Fingers turn this cell to focus one eye of a pair of binoculars; it carries the lenses. Heights are from the mounting plate, at mid focus.

- Guides: 18.5 mm bores, up to 13 mm and from 21.5 to 26.3 mm. Their facing ends are the stops for 2 mm of travel each way.
- Drive, from 14.6 to 20.7 mm: internal four-start thread, 1.5 mm pitch, 6 mm lead, 19.3 mm core, 20.6 mm root.
- Optics: eye doublet, 12.5 mm, outer vertex at 31.9 mm, needing 11 mm clear; field lens, 16 mm, from 10.3 to 13.7 mm; between them a 16.06 mm spacer that centres both. A retainer threaded 16.6 × 0.5 comes up to 10.3 mm.
- Grip sleeve: 1 mm flange, bore 16 mm, resting at 28.5 mm. A nut, 15.5 × 0.5, clamps it and ends at 32.5 mm.

The spacer may sit 0.02 mm off centre at most. 8,000 a year.

Because the lenses turn, every diameter that centres them should be cut in one chucking. The cell is therefore a single turning in brass C360, blackened inside and out.

The barrel is 18.46 mm, 0.04 mm under its guides. The stops are 8.5 mm apart and the travel is 4 mm, which leaves a thread collar 4.5 mm long, from 15 to 19.5 mm, 20.5 mm across. It drives only; the plain barrel guides.

Inside, a 16.1 mm bore gives the spacer 0.04 mm play, so it sits at most 0.02 mm off. A cone leads up to a 12.6 mm bore for the doublet, which rests against a lip with 11.2 mm clear. The retainer's thread leaves a 0.93 mm wall.

At 28.5 mm a shoulder carries the sleeve's flange. A short 15.96 mm pilot centres it, and the nut's thread follows above a neck.

CAD program (FreeCAD, mm):

```python
"""Lens cell."""

import math
import FreeCAD as App
import Part
from FreeCAD import Vector


def sag(radius, d):
    """How far a lens face falls away from its vertex at diameter d."""
    return radius - math.copysign(math.sqrt(radius**2 - d**2 / 4), radius)


RELIEF = 0.8
NECK = 1
UNDERCUT = 0.7
FIT = 0.04
GLASS_PLAY = 0.1
GUIDE_D = 18.5
FOCUS_D = 20.5
FOCUS_CORE = 19.2
FOCUS_PITCH = 1.5
STARTS = 4
FLAT = 0.6
FLANK = 15
COLLAR_Z = (15, 19.5)
LEAD = FOCUS_PITCH * STARTS
CELL_D, CELL_FOOT, CELL_TOP, NOSE_THREAD, CELL_CONE = GUIDE_D - FIT, 3.5, 32.5, 15.5, 26
FIELD_STOP_THREAD = 16.6
FIELD_D = 16
FIELD_Z = 10.3
OCULAR_D = 12.5
OCULAR_R = (11.38, -11.49, -89.92)
OCULAR_CLEAR = 11.2
OCULAR_Z = 31.9
OCULAR_SEAT = OCULAR_Z + sag(OCULAR_R[2], OCULAR_CLEAR)
FLANGE_Z = 28.5
FLANGE_BORE = 16
PILOT_TOP = 29.4


def cylinder(d, z0, z1):
    """Cylinder of diameter d on the z axis, from z0 to z1."""
    return Part.makeCylinder(d / 2, z1 - z0, Vector(0, 0, z0))


def focus_grooves(body, root, crest, z0, z1):
    """Cuts the focusing thread from z0 to z1; on +x the middle of a groove lies at z = 0."""
    mouth = crest + 0.2
    wide = FLAT + (mouth - root) * math.tan(math.radians(FLANK))
    profile = Part.makePolygon([
        Vector(root / 2, 0, -FLAT / 2),
        Vector(mouth / 2, 0, -wide / 2),
        Vector(mouth / 2, 0, wide / 2),
        Vector(root / 2, 0, FLAT / 2),
        Vector(root / 2, 0, -FLAT / 2),
    ])
    helix = Part.Wire(Part.makeHelix(LEAD, LEAD, root / 2).Edges)
    turn = helix.makePipeShell([profile], True, True)
    # one turn per start, its ends clear of the body above and below
    start = (z0 + z1 - LEAD) / 2
    turn = turn.translated(Vector(0, 0, start))
    for k in range(STARTS):
        angle = 360 * (start / LEAD + k / STARTS)
        body = body.cut(turn.rotated(Vector(0, 0, 0), Vector(0, 0, 1), angle))
    return body


FIELD_SEAT, OCULAR_BORE = FIELD_D + GLASS_PLAY, OCULAR_D + GLASS_PLAY
CELL_BORE = [(FIELD_SEAT, CELL_FOOT), (FIELD_SEAT, CELL_CONE), (OCULAR_BORE, CELL_CONE + (FIELD_D - OCULAR_D) / 2), (OCULAR_BORE, OCULAR_SEAT), (OCULAR_CLEAR, OCULAR_SEAT), (OCULAR_CLEAR, CELL_TOP)]

collar = cylinder(FOCUS_D, *COLLAR_Z)
collar = focus_grooves(collar, FOCUS_CORE, FOCUS_D, *COLLAR_Z)

# barrel, pilot, then the nose thread with the neck in which it runs out
barrel = cylinder(CELL_D, CELL_FOOT, FLANGE_Z).multiFuse([
    cylinder(FLANGE_BORE - FIT, FLANGE_Z, PILOT_TOP),
    cylinder(NOSE_THREAD - UNDERCUT, PILOT_TOP, PILOT_TOP + NECK),
    cylinder(NOSE_THREAD, PILOT_TOP + NECK, CELL_TOP),
])

points = [(0, CELL_FOOT), *[(d / 2, z) for d, z in CELL_BORE], (0, CELL_TOP), (0, CELL_FOOT)]
bore = Part.Face(Part.makePolygon([Vector(x, 0, z) for x, z in points]))
bore = bore.revolve(Vector(0, 0, 0), Vector(0, 0, 1), 360)
field_stop = cylinder(FIELD_STOP_THREAD, 0, FIELD_Z + RELIEF)

result = collar.fuse(barrel).cut(bore).cut(field_stop).removeSplitter()
Part.show(result)
```
